- Job: take the drive from one pinion in a mini servo and pass it to a second, on which the wheel is fixed. Heights are from the wheel's underside.
- Driving pinion: 10 teeth, module 0.3, 20 degrees, profile shift +0.5, on a centre 6.75 mm away, with teeth from -0.5 to 1.55 mm. The reduction is 3.5:1.
- Carrying pinion: at its lower end ten stub teeth, 3.2 mm across the tips and 2.55 at the roots, 1.3 mm long, below a 3.84 mm shoulder.
- Neighbouring gears lie 0.05 mm below near the axis, 0.5 mm below further out, and at 1.6 mm above. The case allows 11 mm across.
- Load: 0.11 N m at stall, both ways; greased.
- The centres are set by mouldings and scatter by a few hundredths.
- 50,000 a year.

A reduction of 3.5:1 needs 35 teeth. With the pinion shifted by +0.5, the wheel takes -0.5 to keep the 6.75 mm centres, and comes out 10.8 mm across.

The tooth force is 0.11 N m / 4.93 mm, the base radius, or 22 N on a face of 1.3 mm. Between steel flanks this small that makes a contact pressure of about 1,200 MPa at stall. Brass would yield under it, so the wheel is toughened 42CrMo4, turned, broached and hobbed.

The hole is 2.7 mm with ten notches, 0.56 wide, that reach out to 3.18 mm. The pinion's stubs press in 0.02 mm tight at their tips, which centres the wheel, and the notch sides take the torque.

The teeth are thinned by 0.02 mm so that they do not bind when the moulded centres come out close.

CAD program (CadQuery, mm):

```python
"""Third wheel."""

import math
import cadquery as cq

MODULE = 0.3  # the finest hob, for all four stages
PRESSURE_ANGLE, BACKLASH, ROOT_R = 20, 0.01, 0.09
WHEEL_BACKLASH = 0.02  # wheels and output gear are thinned more than the pinions, for the scatter of the moulded centres
PINION_TEETH = 10
WHEEL_TEETH = 35
WHEEL_SHIFT = -0.5
WHEEL_D = 10.8
WHEEL_FACE = {1: 0.6, 2: 0.8, 3: 1.3}
SERRATION_BORE = 2.7
SERRATION_D = 3.18
SERRATION_WIDTH = 0.56


def polar(radius, angle):
    return radius * math.cos(angle), radius * math.sin(angle)


def gear_outline(teeth, shift, tip_d, backlash=BACKLASH):
    """Involute spur gear, with a tooth on +X."""
    pressure, pitch_r = math.radians(PRESSURE_ANGLE), MODULE * teeth / 2
    base_r, root_r, tip_r = pitch_r * math.cos(pressure), pitch_r - MODULE * (1.25 - shift), tip_d / 2
    thickness = MODULE * (math.pi / 2 + 2 * shift * math.tan(pressure)) - backlash

    def half_tooth(radius):
        roll = math.acos(min(base_r / radius, 1))
        return thickness / (2 * pitch_r) + math.tan(pressure) - pressure - math.tan(roll) + roll

    fillet_top = root_r + ROOT_R
    start_r = max(base_r, fillet_top)
    radii = [start_r + (tip_r - start_r) * (k / 4) ** 1.5 for k in range(5)]
    step, neck = 2 * math.pi / teeth, half_tooth(fillet_top)
    foot = neck + ROOT_R / root_r
    gear = cq.Workplane("XY").moveTo(*polar(root_r, -foot))
    for middle in (k * step for k in range(teeth)):
        rising = [polar(r, middle - half_tooth(r)) for r in radii]
        falling = [polar(r, middle + half_tooth(r)) for r in reversed(radii)]
        gear = gear.radiusArc(polar(fillet_top, middle - neck), ROOT_R)
        if fillet_top < base_r:
            gear = gear.lineTo(*rising[0])
        gear = (
            gear.spline(rising[1:], includeCurrent=True)
            .threePointArc(polar(tip_r, middle), falling[0])
            .spline(falling[1:], includeCurrent=True)
        )
        if fillet_top < base_r:
            gear = gear.lineTo(*polar(fillet_top, middle + neck))
        gear = gear.radiusArc(polar(root_r, middle + foot), ROOT_R).threePointArc(
            polar(root_r, middle + step / 2), polar(root_r, middle + step - foot)
        )
    return gear.close()


def serration_outline():
    """The hole in a wheel, with a notch for each stub tooth of its pinion."""
    bore_r, notch_r = SERRATION_BORE / 2, SERRATION_D / 2
    inner = math.asin(SERRATION_WIDTH / 2 / bore_r)
    outer = math.asin(SERRATION_WIDTH / 2 / notch_r)
    step = 2 * math.pi / PINION_TEETH
    hole = cq.Workplane("XY").moveTo(*polar(bore_r, -inner))
    for middle in (k * step for k in range(PINION_TEETH)):
        hole = (
            hole.lineTo(*polar(notch_r, middle - outer))
            .threePointArc(polar(notch_r, middle), polar(notch_r, middle + outer))
            .lineTo(*polar(bore_r, middle + inner))
            .threePointArc(polar(bore_r, middle + step / 2), polar(bore_r, middle + step - inner))
        )
    return hole.close()


stage = 3

wheel = gear_outline(WHEEL_TEETH, WHEEL_SHIFT, WHEEL_D, WHEEL_BACKLASH).extrude(WHEEL_FACE[stage])
result = wheel.cut(serration_outline().extrude(WHEEL_FACE[stage]))
```
